Both axes of a camera head are driven by a worm on a bronze wheel. The drive has no brake, so the worm must hold the head when the motor is off. Design the worm; it serves both axes, 200 a year.

Datum: the mesh, halfway along the worm.
- Wheel: module 1, 60 teeth, right hand, for a single-start worm of 16 pitch diameter; throat 62.1 across; centres 38.06.
- Two bearings 8 x 22 x 7, with their inner faces 21 either side. Their inner rings are 12.5 across. The housing's bore is 22, and the worm goes in through it.
- Belt pulley: bore 8, from 32 to 47 on one side, held by an M3 set screw at 35.

The joint sees 10 N m at most, which is 333 N along the worm. It slides in grease, and must keep its play for years.

A worm slides rather than rolls, so its flanks decide its life. I turn it from 16MnCr5, case-harden it to 58 HRC, grind the journals and polish the flanks. The core stays tough.

One start on 16 mm gives a lead angle of 3.6 degrees, low enough to lock itself in grease. The thread is 18 across, which passes the 22 bore. It is 22 long over its chamfers, about the length over which the tips of worm and wheel overlap: 2 x √(31.06² - 29.06²) = 21.9 mm.

Collars of 12 on both sides lead to the bearings. They carry the 333 N into the inner rings without touching the outer ones. Their corners at the thread are rounded by 0.5.

The journals are 8. One ends with its bearing; the other runs on to 46 for the pulley, with a flat 6 long under the set screw, so the screw can't slip round or raise a burr that jams the pulley.

CAD program (CadQuery, mm):

```python
"""Worm. Single start, right hand, 20 degree flanks; case-hardened, and run in synthetic worm gear grease"""

import math
import cadquery as cq

MODULE = 1
WORM_D = 16
WORM_HALF = 11
BACKLASH = 0.04
LEAD_ANGLE = math.asin(MODULE / WORM_D)
LEAD = math.pi * MODULE / math.cos(LEAD_ANGLE)
BLOCK_Z = (-31, 28)
WORM_BEARING = (8, 22, 7)
WORM_SEAT = 21
WORM_COLLAR = 12
WORM_END = 46
WORM_FLAT = (3.5, 6)
PULLEY_HUB = (16, 6)
PULLEY_Z = 32

PULLEY_SET = PULLEY_Z + PULLEY_HUB[1] / 2
WORM_TIP, WORM_ROOT = WORM_D / 2 + MODULE, WORM_D / 2 - 1.25 * MODULE
WORM_GAP = LEAD / 2 + BACKLASH  # width of the groove at the pitch line


def worm_half(end, stock=0):
    """The blank from one end to the thread; stock lies on the journal, for grinding."""
    r, s, seat = WORM_BEARING[0] / 2 + stock, math.copysign(1, end), WORM_SEAT + stock
    return [
        (r - 0.5, end),
        (r, end - s * 0.5),
        (r, s * seat),
        (WORM_COLLAR / 2, s * seat),
        (WORM_COLLAR / 2, s * WORM_HALF),
        (WORM_TIP - 1, s * WORM_HALF),
        (WORM_TIP, s * (WORM_HALF - 1)),
    ]


slope, start = math.tan(math.radians(20)), -4 * LEAD
section = [
    (r, start + s * (WORM_GAP / 2 + (r - WORM_D / 2) * slope))
    for r, s in ((WORM_ROOT, -1), (WORM_TIP + 0.2, -1), (WORM_TIP + 0.2, 1), (WORM_ROOT, 1))
]
helix = cq.Wire.makeHelix(LEAD, LEAD, WORM_D / 2, center=cq.Vector(0, 0, start))
turn = cq.Workplane("XZ").polyline(section).close().sweep(helix, isFrenet=True)

profile = [(0, WORM_END), *worm_half(WORM_END), *worm_half(-BLOCK_Z[1])[::-1], (0, -BLOCK_Z[1])]
part = (
    cq.Workplane("XZ")
    .polyline(profile)
    .close()
    .revolve(360, (0, 0, 0), (0, 1, 0))
    .edges("%CIRCLE")
    .filter(
        lambda e: abs(e.radius() - WORM_COLLAR / 2) < 1e-3
        and abs(abs(e.Center().z) - WORM_HALF) < 1e-3
    )
    .fillet(0.5)
)

# flat for the pulley's set screw
part = part.cut(
    cq.Workplane("XY", origin=(WORM_FLAT[0], 0, PULLEY_SET))
    .box(2, 8, WORM_FLAT[1], centered=(False, True, True))
)

for k in range(8):
    part = part.cut(turn.translate((0, 0, k * LEAD)))

result = part
```
